- Closes the tail of a greased hinge pin in a grapple and keeps the pin from sliding out.
- Datum: the pin's end face.
- Pin: 60 in diameter; its end has an M36 x 2 thread 40 deep in a hole 44 deep, from whose floor a grease way of 9 leads on.
- Beside it: a shim washer, 60 x 75, which this part must cover.
- Grease nipple: M10 x 1, 12 high above its seat, 11 across flats; it feeds the pin through this part and must not be knocked off by rubble.
- Outward room: 19.
- Load: taken as the whole payload sideways on one pin, 45 kN along the axis.
- Fitters remove it with a spanner.
- 300 a year.

It is a screw with a large flat head, turned from C45 bar.

The head is 76 across, just over the shim's 75, and 14 thick. Six flats, 70 apart, are milled for the spanner. Run down the whole head, they would leave the shim standing out 2.5 uncovered at the middle of each. So they stop 3 above the underside, which leaves a full collar of 76 over the shim and flats 11 high for the spanner. The M36 x 2 spigot is 36 long, so it ends 8 short of the hole's floor and grease can pass. Locking compound on the clean thread keeps the cap from working loose.

The nipple sits in a recess 13 deep, so its tip stays 1 below the face, where stones do not reach it. The recess is 22 wide for a socket on the 11 hexagon. From there a way of 9 runs through the whole spigot.

Under the head the thread is relieved to 33, so that the head seats flat on the pin. With the nipple's thread inside it 777 mm² remain there, and 45 kN gives 58 MPa. The neck just above is weaker: the recess ends 1 above the head's underside, so the head hangs on a ring from 22 to 33. That is 475 mm², and 45 kN gives 95 MPa, against a yield of about 300 for C45. The head also bends as a ring, since the shim pushes about 19 further out than the neck pulls: 45 kN x 19 / 2π = 136 Nm. Its section, 24 wide and 14 thick, gives way only at 24 x 14² / 4 x 300 = 353 Nm.

The part in CadQuery (millimetres):

```python
"""Pin cap."""

from math import cos, radians, sin
import cadquery as cq

GREASE_WAY = 9
NIPPLE_THREAD = (10, 1)
PIN_HEAD_D = 76
HEAD_T = 14
CAP_EDGE = 1.5  # lead-in chamfer
CAP_FLAT = 3
CAP_COLLAR = 3  # left round below the flats, to cover the shim
CAP_THREAD = (36, 2)
CAP_SPIGOT = 36
RECESS_D = 22
RECESS = 13
CAP_RELIEF = (CAP_THREAD[0] - 3, -5, 0)

d = PIN_HEAD_D

head = cq.Workplane("XY").circle(d / 2).extrude(HEAD_T).edges("%CIRCLE").chamfer(CAP_EDGE)

corner_r = (d / 2 - CAP_FLAT) / cos(radians(30))
corners = [
    (corner_r * cos(radians(a)), corner_r * sin(radians(a))) for a in range(30, 390, 60)
]
flats = (
    cq.Workplane("XY", origin=(0, 0, CAP_COLLAR))
    .circle(d)
    .polyline(corners)
    .close()
    .extrude(HEAD_T)
)

spigot = (
    cq.Workplane("XY", origin=(0, 0, -CAP_SPIGOT))
    .circle(CAP_THREAD[0] / 2)
    .extrude(CAP_SPIGOT + CAP_RELIEF[1])
    .faces("<Z")
    .edges()
    .chamfer(CAP_EDGE)
)
relief = (
    cq.Workplane("XY", origin=(0, 0, CAP_RELIEF[1]))
    .circle(CAP_RELIEF[0] / 2)
    .extrude(CAP_RELIEF[2] - CAP_RELIEF[1])
)

cap = head.cut(flats).union(relief).union(spigot)

# The sunk seat of a grease nipple in a head, and its grease way.
cap = (
    cap.faces(">Z")
    .workplane(origin=(0, 0, HEAD_T))
    .cboreHole(GREASE_WAY, RECESS_D, RECESS)
    .faces(">Z")
    .workplane(origin=(0, 0, HEAD_T))
    .hole(NIPPLE_THREAD[0], RECESS + 9)
)

result = cap
```
